- Pushes twelve disposable tips off a pipette's cones. It travels 4 mm down, with at most 60 N behind it. Two tips together need 35 to 40 N, so the row cannot come off at once.
- Heights are from the cones' ends. The cones stand 9 mm apart and are up to 5.8 mm thick at 12.4 mm.
- Tip collars are 6.4 mm across, with their tops at 7 mm. While tips are pressed on, the cones yield; the middle tips should meet the bar after 1 mm.
- The head's foot, 110.2 × 13.6 mm, reaches down to 12.4 mm. Above 24.3 mm the head is wider.
- The spine that drives the bar ends at 24 mm in two legs, 22.6 mm wide, one in front and one behind. Their inner faces are 12 mm from the middle plane and their outer faces 13.5 mm; the outer corners are rounded to 5 mm in front and 8 mm behind. Four hooks, 2 mm wide and 4 mm left and right of centre, have barbs from 10.75 to 11.3 mm out, with upper edges at 16 mm. Squeezing the legs must not free them.
- Steam at 121 °C, ethanol; 10,000 a year.

With 60 N to hand and up to 40 N needed for two tips, the tips must come off in pairs.

**Terraced rings.** Twelve rings hang below the floor. The middle pair ends at 8 mm, 1 mm above the tips, and each pair outward is 0.2 mm higher. The last pair meets its tips after 2 mm, with 2 mm of stroke left.

**Ring bore 6.1 mm.** It clears the cone by at least 0.2 mm a side and still bears on 0.15 mm of the tip's collar.

**Trough.** The bar is a trough 113.6 × 17 mm with 1.4 mm walls, and it takes in the head's foot with 0.3 mm of clearance. A tip at the end bends it with 19 N × 38.5 mm; over a section modulus of about 110 mm³ that is 7 MPa, easy for PP.

**Joint with the spine.** Four windows catch the hooks. They open through the floor, so the mould needs no slides. Two tongues stand 0.1 mm inside the legs and stop a squeeze before the hooks let go.

PP bears steam and ethanol, and it is injection moulded.

The part in CadQuery (millimetres):

```python
"""Stripper bar."""

from math import radians, tan
import cadquery as cq

DRAFT = 0.6
SLOPE = tan(radians(DRAFT))
CHANNELS, PITCH = 12, 9  # pitch 9 of a 96-well plate
CHANNEL_X = [(k - (CHANNELS - 1) / 2) * PITCH for k in range(CHANNELS)]
BAR_Z, BAR_TOP, BAR_L, BAR_T, BAR_R, BAR_WALL = 10.3, 24, 113.6, 17, 7, 1.4
STRIPPER_Z, TERRACE, STRIPPER_D, STRIPPER_BORE = 8, 0.2, 7.8, 6.1  # bears on the collar of a tip 200
SPINE_W = 22.6
SPINE_T = 27
SPINE_R = 5
SPINE_BACK_R = 8
RIB_X = 4
RIB_T = 2
CATCH_Y = 10.8
CATCH_Z = 16
TONGUE_Y, TONGUE_W = 11.9, 5


def drafted_block(length, width, radius, z, height):
    """Rounded block that stands on z and widens upwards by the draft."""
    grow = height * SLOPE
    bottom = cq.Sketch().rect(length, width).vertices().fillet(radius)
    top = cq.Sketch().rect(length + 2 * grow, width + 2 * grow).vertices().fillet(radius + grow)
    return (
        cq.Workplane()
        .placeSketch(
            bottom.moved(cq.Location(cq.Vector(0, 0, z))),
            top.moved(cq.Location(cq.Vector(0, 0, z + height))),
        )
        .loft(ruled=True)
    )


def spine_section(z, inset=0):
    """Outline around the spine at height z, drawn in by inset on all sides."""
    y = SPINE_T / 2 + 0.1 - inset
    middle = SPINE_W / 2 + 0.3 + (SPINE_T / 2 + 0.1) * SLOPE - inset
    x = middle - y * SLOPE
    return (
        cq.Sketch()
        .polygon([(x, -y), (middle, 0), (x, y), (-x, y), (-middle, 0), (-x, -y), (x, -y)])
        .vertices("<Y")
        .fillet(SPINE_R + 0.15 - inset)
        .reset()
        .vertices(">Y")
        .fillet(SPINE_BACK_R + 0.15 - inset)
        .reset()
        .moved(cq.Location(cq.Vector(0, 0, z)))
    )


def catch_windows():
    sections = []
    for z, grow in ((-4, 1.2), (CATCH_Z + 0.05, 0)):
        section = cq.Sketch().rect(RIB_T + 1 + 2 * grow, 1.8 + 1.2 * grow)
        sections.append(section.moved(cq.Location(cq.Vector(RIB_X, CATCH_Y - 0.3 - 0.4 * grow, z))))
    window = cq.Workplane().placeSketch(*sections).loft(ruled=True)
    return window.mirror("XZ", union=True).mirror("YZ", union=True)


def bar_room():
    room = drafted_block(
        BAR_L - 2 * BAR_WALL, BAR_T - 2 * BAR_WALL, BAR_R - BAR_WALL, BAR_Z + BAR_WALL, BAR_TOP
    ).union(drafted_block(SPINE_W - 4, 2 * CATCH_Y - 0.1, SPINE_R - 1, BAR_Z + 2, BAR_TOP))
    for x in CHANNEL_X:
        bore = cq.Solid.makeCone(
            STRIPPER_BORE / 2, STRIPPER_BORE / 2 + 0.06, 5, cq.Vector(x, 0, STRIPPER_Z), cq.Vector(0, 0, 1)
        )
        room = room.union(cq.Workplane(obj=bore))
    return room


shoulder_z = BAR_Z + 3.2
shoulder_inset = (BAR_TOP - shoulder_z) * SLOPE
body = (
    cq.Workplane()
    .placeSketch(
        spine_section(BAR_Z, shoulder_inset + 3.2 * tan(radians(28))),
        spine_section(shoulder_z, shoulder_inset),
        spine_section(BAR_TOP),
    )
    .loft(ruled=True)
    .edges(cq.selectors.BoxSelector((-20, -20, BAR_Z + 3), (20, 20, BAR_Z + 4)))
    .fillet(3)
)

trough = drafted_block(BAR_L, BAR_T, BAR_R, BAR_Z, BAR_TOP - BAR_Z).faces("<Z").edges().fillet(1)
body = body.union(trough)

for x in CHANNEL_X:  # terraced rings strip the tips in pairs, the middle first
    low = STRIPPER_Z + TERRACE * (abs(x) // PITCH)
    ring = (
        cq.Workplane(origin=(x, 0, low))
        .circle(STRIPPER_D / 2)
        .extrude(BAR_Z + 0.5 - low)
        .faces("<Z")
        .edges()
        .fillet(0.3)
    )
    body = body.union(ring)

for side in (1, -1):  # tongues keep a squeeze on the spine's legs from freeing the hooks
    tongue = [(-1.4, -1), (0, -1), (0, 1), (-0.45, 2.5), (-1.4, 2.5)]
    body = body.union(
        cq.Workplane("YZ")
        .polyline([(side * (TONGUE_Y + y), BAR_TOP + z) for y, z in tongue])
        .close()
        .extrude(TONGUE_W / 2, both=True)
    )

result = body.cut(bar_room()).cut(catch_windows())
```
